Each wheel of a farm rover has a geared motor inside its rim. Three fixed-centre pinions drive an internal gear that turns with the rim. Design this gear; we need 200 a year, and the shop has no gear shaper.

Datum: the wheel's axis and the rim's seat face, with z pointing out of the rim.
- The seat is a land from 200 to 224 mm diameter at the bottom of a 224 mm recess, 6 mm deep. A cover fits into the same recess on top of the gear and needs 3 mm of it.
- Six M5 screws on a 212 mm circle go through cover and gear into the rim.
- The pinions have 20 teeth, module 1.5, 20 degrees, on centres 52.5 mm from the axis. They reach from z = -3 to 15. The ratio to the gear is 4.5.
- The cover leaves 185 mm diameter clear round the gear.

Torque is 112 N m steady and 187 N m peak, in both directions. The gears run in grease.

A ratio of 4.5 asks for 90 teeth, 135 mm pitch diameter. At peak each pinion pushes with 187 / 0.0675 / 3 = 923 N. On a 14 mm face that is about 100 MPa at the tooth's root, which suits 42CrMo4.

Without a shaper the teeth are broached, so they must run clean through. The gear is therefore an open ring, turned from a rolled blank, with no web behind the teeth. Their tips are cut back to 132.75 mm, which clears the pinions' root fillets.

The toothed body is 150 mm outside and leaves 5.6 mm behind the roots. A 3 mm flange reaches out to the rim's recess, centres the gear there and leaves the other 3 mm to the cover. Six 5.5 mm holes let the cover's own screws clamp it. Eighteen 18 mm holes in the flange take out about 0.1 kg and leave 12 mm spokes. A film of oil protects it until the grease is in.

The model, in CadQuery:

```python
"""Ring gear. The origin is in the wheel's middle and z points into the rim: the rim's seat face is at z = -31, and the gear reaches out from it to z = -45."""

import math
import cadquery as cq

RIM_SEAT = 34
HUB_FLANGE = 224
HUB_PCD = 212
MODULE = 1.5
RING = 90
BACKLASH = 0.12
RING_TIPS = MODULE * (RING - 1.5)  # cut short, to clear the pinions' root fillets
RING_D, RING_W, RING_FLANGE = 150, 14, 3
CLEAR = {5: 5.5}


def flank(teeth, tip, root, thick):
    """An involute flank from root to tip as (radius, half the angle that the tooth spans)."""
    pitch = MODULE * teeth / 2
    base = pitch * math.cos(math.radians(20))

    def involute(r):
        a = math.acos(base / r)
        return math.tan(a) - a

    radii = [root + (tip - root) * (k / 5) ** 1.5 for k in range(6)]
    return [(r, thick / (2 * pitch) + involute(pitch) - involute(r)) for r in radii]


def polar(r, a):
    return (r * math.cos(a), r * math.sin(a))


def gear_hole(teeth, z, depth):
    """The hole of a ring gear with a tooth on +x."""
    pitch = MODULE * teeth / 2
    tip, root = pitch + 1.25 * MODULE, RING_TIPS / 2
    side = flank(teeth, tip, root, math.pi * MODULE / 2 + BACKLASH)
    step = 2 * math.pi / teeth
    hole = cq.Workplane("XY", origin=(0, 0, z))
    for k in range(teeth):
        mid = (k + 0.5) * step
        up, down = [polar(r, mid - a) for r, a in side], [polar(r, mid + a) for r, a in side]
        hole = hole.lineTo(*up[0]) if k else hole.moveTo(*up[0])
        hole = hole.threePointArc(up[3], up[5]).lineTo(*down[5]).threePointArc(down[3], down[0])
    return hole.close().extrude(depth)


RING_SEAT = RING_FLANGE - RIM_SEAT
RING_Z, RING_EDGE = RING_SEAT - RING_W, HUB_FLANGE / 2 - 0.02
RING_OUT = [(RING_D / 2 - 1, RING_Z), (RING_D / 2, RING_Z + 1), (RING_D / 2, -RIM_SEAT), (RING_EDGE, -RIM_SEAT)]
RING_WINDOWS_PCD, RING_WINDOWS, RING_WINDOW = 172, 18, 18


def make_ring_gear():
    gear = (
        cq.Workplane("XZ")
        .polyline([(0, RING_Z), *RING_OUT, (RING_EDGE, RING_SEAT - 0.5), (RING_EDGE - 0.5, RING_SEAT), (0, RING_SEAT)])
        .close()
        .revolve(360, (0, 0, 0), (0, 1, 0))
        .cut(gear_hole(RING, RING_Z, RING_W))
    )
    return (
        gear.copyWorkplane(cq.Workplane("XY", origin=(0, 0, RING_SEAT)))
        .polarArray(HUB_PCD / 2, 30, 360, 6)
        .hole(CLEAR[5], RING_FLANGE)
        .polarArray(RING_WINDOWS_PCD / 2, 0, 360, RING_WINDOWS)
        .hole(RING_WINDOW, RING_FLANGE)
    )


result = make_ring_gear()
```
